One side of a busway housing must press on a flat stack of insulated bars, 51.8 mm high and 314 mm long, draw off about 18 W of heat and withstand an estimated 2.5 kN of fault force spread over that face. From the stack's middle plane and mid-length, the pressed face is at 9 mm, give or take the stack's scatter; two covers with inner faces 53 mm apart take M6 screws at 48.5 mm (99 mm each way along) and 50.5 mm (147 mm each way), whose inner ends need a spanner from the side. Under each cover a 4 x 4 mm sponge strip, 13 mm from the plane, is to be squeezed by a third; the section must also suit the stack's other side, where the housing ends at 60.5 mm, and the customer's full lengths, besides 200 of these pieces a year.

A constant section that full lengths share suits an extrusion: 6063-T6, which conducts heat well, sawn to 314 mm, drilled and powder coated.

It is a channel with its back to the stack. The open side lets a spanner reach the nuts and bolt heads. The fault force is 2,500 / 314 = 8 N per mm of length; across a 50 mm span the 3 mm web sees 8 x 50 / 8 / (3²/6) = 33 MPa, against a yield of about 170 MPa.

The screw holes are 7 mm, so the channel can move 0.5 mm either way on an M6 screw and close on the stack before it is tightened. Grooves 2.7 mm deep squeeze the 4 mm strips by a third, and their 5 mm width lets the sponge spread. Under each groove the flange alone would be 0.3 mm thick, so an 8 mm haunch fills the corner. The flanges stop at 60.5 mm, which fits both sides.

The part in OpenSCAD (millimetres):

```openscad
// Side channel.

$fn = 96;

BAR_T = 3;
PE_T = 2;
SLEEVE_T = 0.3;
FILM_T = 0.2;
STACK_PITCH = BAR_T + 2 * (SLEEVE_T + FILM_T);
STACK_W = 4 * STACK_PITCH + PE_T;
STACK_X = 2;  // the stack's middle plane lies this far from the housing's middle, away from this channel
HOUSING_W = 125;
HOUSING_L = 314;
CHANNEL_H = 53;
WEB = 3;
HAUNCH = 8;
STRIP_X = 13;
GROOVE_W = 5;
GROOVE_D = 2.7;
COVER_SCREWS = [for (x = [-46.5, 46.5], y = [-99, 99]) [x, y]];
M6_SLACK = 7;  // lets the channels close on the stack before they are bolted
BLOCK_D = 20;
POST_X = 48.5;
BLOCK_Y = (HOUSING_L - BLOCK_D) / 2;
BLOCK_BOLTS = [for (x = [-POST_X, POST_X], y = [-BLOCK_Y, BLOCK_Y]) [x, y]];
eps = 0.01;

module half_section() {
    back = STACK_W / 2;
    edge = HOUSING_W / 2 - STACK_X;
    top = CHANNEL_H / 2;
    difference() {
        polygon([
            [back, -eps],
            [back + WEB, -eps],
            [back + WEB, top - WEB - HAUNCH],
            [back + WEB + HAUNCH, top - WEB],
            [edge, top - WEB],
            [edge, top],
            [back, top]
        ]);
        translate([STRIP_X - GROOVE_W / 2, top - GROOVE_D])
            square([GROOVE_W, GROOVE_D + eps]);
    }
}

module channel_section() {
    half_section();
    mirror([0, 1]) half_section();
}

housing_middle = STACK_X;

difference() {
    rotate([90, 0, 0])
        linear_extrude(HOUSING_L, center = true)
            channel_section();
    for (p = concat(COVER_SCREWS, BLOCK_BOLTS))
        if (p.x > 0)
            translate([housing_middle + p.x, p.y, 0])
                cylinder(d = M6_SLACK, h = CHANNEL_H + 2, center = true);
}
```
